In a snap-together robot kit this piece ties two parallel beams together, with itself between them.

Take the origin at its first upright hole, x along the piece, y across.
- One beam lies on each side, its middle at y = ±8 mm. The piece holds each at x = 0 and x = 16 mm.
- Beams are 7.8 mm thick across the joint, with 4.9 mm holes counterbored 6 mm by 0.8 mm.
- The kit's loose pins must also snap into it: upright at x = 0 and 16 mm, and along y at x = 8 mm.
- At worst one side joint bears 10 N across, from a stay that holds a drive against its own torque.
- Joined and parted by hand, 800,000 a year.

Four separate pins would need four holes beside the upright ones, and there is no room for their inner ends. I mould the pins on instead, two to each side, so the connector is one nylon piece with lips that bend.

The body is a beam section, 7.6 x 7.8 mm, with counterbored 4.9 mm holes at 0 and 16 mm and a third across it at 8 mm. Each stub is a slit tube with a 5.7 mm lip, as deep as one beam. Its bore stops 0.2 mm outside the plane where connector and beam meet, which leaves a solid root and keeps it from breaking into the upright hole. The 10 N, acting 4 mm out, bend the unslit foot of the 4.8 mm tube with only about 4 MPa. The legs bear more: if the 10 N push across the slit and one leg takes them all, it bends near the slit's round end with 10 N x 2.2 mm / 0.95 mm³ = 23 MPa. Moist nylon yields at about 40 MPa, so the stub holds.

The mould opens along the upright holes, so its halves form the slits and lips too. A slide on each side cores the stubs and the cross hole. Pockets beside the holes even out the wall.

The part in FreeCAD (millimetres):

```python
"""Straight connector."""

import FreeCAD as App
import Part
from FreeCAD import Vector
from math import radians, tan

PITCH = 8
DRAFT, CORE_DRAFT = 0.6, 1
BEAM_W, BEAM_T = 7.6, 7.8
HOLE_D, SINK_D, SINK_DEPTH = 4.9, 6.0, 0.8      # the counterbore leaves a wall that fills
POCKET_W, POCKET_WAIST, POCKET_R, POCKET_DEPTH = 5.2, 2.4, 4.0, 2.4
PIN_D = 4.8
PIN_BORE = 3.1
COLLAR_D = 5.8
LIP_D, LIP_L, LIP_BACK, LIP_LEAD = 5.7, 0.9, 0.25, 0.5  # a lip is ramped both ways: about 25 N puts a pin in, and up to 45 N draws it
SLIT_W, SLIT_L, BAND, BAND_L = 1.4, 6.6, 0.08, 1.2      # the friction band stands so far off the shank
END_PLAY = 0.1
O, X, Y, Z = Vector(0, 0, 0), Vector(1, 0, 0), Vector(0, 1, 0), Vector(0, 0, 1)
LEAN, CORE_LEAN = [tan(radians(angle)) for angle in (DRAFT, CORE_DRAFT)]


def polygon(points):
    return Part.Face(Part.makePolygon(points + points[:1]))


def slot(length, width):
    """A slot's face about the origin, along x; length is overall."""
    r = width / 2
    c = length / 2 - r
    return Part.Face(Part.Wire([
        Part.LineSegment(Vector(-c, -r, 0), Vector(c, -r, 0)).toShape(),
        Part.Arc(Vector(c, -r, 0), Vector(c + r, 0, 0), Vector(c, r, 0)).toShape(),
        Part.LineSegment(Vector(c, r, 0), Vector(-c, r, 0)).toShape(),
        Part.Arc(Vector(-c, r, 0), Vector(-c - r, 0, 0), Vector(-c, -r, 0)).toShape(),
    ]))


def turned(points, angle=360):
    """A profile of (radius, z) revolved about z."""
    return polygon([Vector(r, 0, z) for r, z in points]).revolve(O, Z, angle)


def pin_hole():
    """The kit's pin hole through one beam, counterbored at both ends."""
    land, out = BEAM_T / 2 - SINK_DEPTH, BEAM_T / 2 + END_PLAY
    half = [(HOLE_D / 2 + land * CORE_LEAN, land), (SINK_D / 2 - SINK_DEPTH * CORE_LEAN, land), (SINK_D / 2, out), (0, out)]
    return turned([(r, -z) for r, z in half[::-1]] + [(HOLE_D / 2, 0)] + half)


def bar(length):
    """The rounded blank of a beam between two hole centres."""
    h, wide = BEAM_T / 2, BEAM_W / 2
    narrow = wide - h * LEAN
    end = turned([(0, -h), (narrow, -h), (wide, 0), (narrow, h), (0, h)], 180)
    section = [(narrow, -h), (wide, 0), (narrow, h), (-narrow, h), (-wide, 0), (-narrow, -h)]
    middle = polygon([Vector(0, y, z) for y, z in section]).extrude(X * length)
    ends = [end.rotated(O, Z, 90), end.rotated(O, Z, -90).translated(X * length)]
    return middle.multiFuse(ends).removeSplitter()


def pockets():
    """The four pockets that core a beam out between two holes."""
    floor = BEAM_T / 2 - POCKET_DEPTH
    height = BEAM_T - floor
    upper = Part.makeBox(PITCH / 2, POCKET_W, height, Vector(-PITCH / 4, -POCKET_W / 2, floor))
    upper = upper.cut(Part.makeBox(PITCH, POCKET_WAIST, height, Vector(-PITCH / 2, -POCKET_WAIST / 2, floor)))
    for x in (-PITCH / 2, PITCH / 2):
        upper = upper.cut(Part.makeCylinder(POCKET_R, height, Vector(x, 0, floor)))
    return upper.Solids + upper.mirror(O, Z).Solids


def pin_bore(length, start=0):
    """The drafted core of a pin's end, along x."""
    depth = length - start
    return Part.makeCone((PIN_BORE - depth * LEAN) / 2, (PIN_BORE + depth * LEAN) / 2, depth, X * start, X)


def pin_slit(length):
    return slot(2 * SLIT_L, SLIT_W).translated(Vector(length, 0, -COLLAR_D)).extrude(Z * (2 * COLLAR_D))


def lip_trim(heel, d):
    """What cuts a lip to two crescents: with its legs closed, it is as round as the hole."""
    depth = LIP_L + SINK_DEPTH
    opening = slot(d + END_PLAY, HOLE_D).extrude(Z * depth)
    opening.Placement = App.Placement(X * heel, App.Rotation(Vector(1, 1, 1), 120))
    return Part.makeCylinder(d, depth, X * heel, X).cut(opening)


def pin_end(length, root=0, floor=0):
    """One end of a pin, along x from the middle of its collar: a tube with a friction band and a lip on its slit tip."""
    r, lip, tip = PIN_D / 2, LIP_D / 2, length - END_PLAY
    profile = [(0, root), (COLLAR_D / 2, root), (COLLAR_D / 2, SINK_DEPTH), (r, SINK_DEPTH)]
    profile += [(r + up, PITCH / 2 + at * BAND_L) for up, at in ((0, -1), (BAND, -0.5), (BAND, 0.5), (0, 1))]
    profile += [(r, length - LIP_L), (lip, length - LIP_L + LIP_BACK), (lip, tip - LIP_LEAD), (r - BAND, tip), (0, tip)]
    pin = turned(profile).rotated(O, Y, 90)
    pin = pin.cut(pin_bore(length, floor))
    pin = pin.cut(lip_trim(length - LIP_L, LIP_D))
    return pin.cut(pin_slit(length)).removeSplitter()


STRAIGHT_PINS = [((x, y * PITCH / 2), 90 * y) for x in (0, 2 * PITCH) for y in (-1, 1)]
STUB_ROOT, STUB_FLOOR, CONNECTOR_WINDOW = -1.4, 0.2, (1.6, 2.4)

p = bar(2 * PITCH)
w, d = CONNECTOR_WINDOW
p = p.cut(Part.makeBox(w, d, PITCH, Vector(PITCH - w / 2, -d / 2, -PITCH / 2)))
for x in (PITCH / 2, 3 * PITCH / 2):
    for pocket in pockets():
        p = p.cut(pocket.translated(X * x))

stub = pin_end(PITCH, STUB_ROOT, STUB_FLOOR)
for (x, y), turn in STRAIGHT_PINS:
    p = p.fuse(stub.rotated(O, Z, turn).translated(Vector(x, y, 0)))
p = p.removeSplitter()

hole = pin_hole()
for x in (0, 2 * PITCH):
    p = p.cut(hole.translated(X * x))
p = p.cut(hole.rotated(O, X, 90).translated(X * PITCH))

result = p.removeSplitter()
Part.show(result)
```
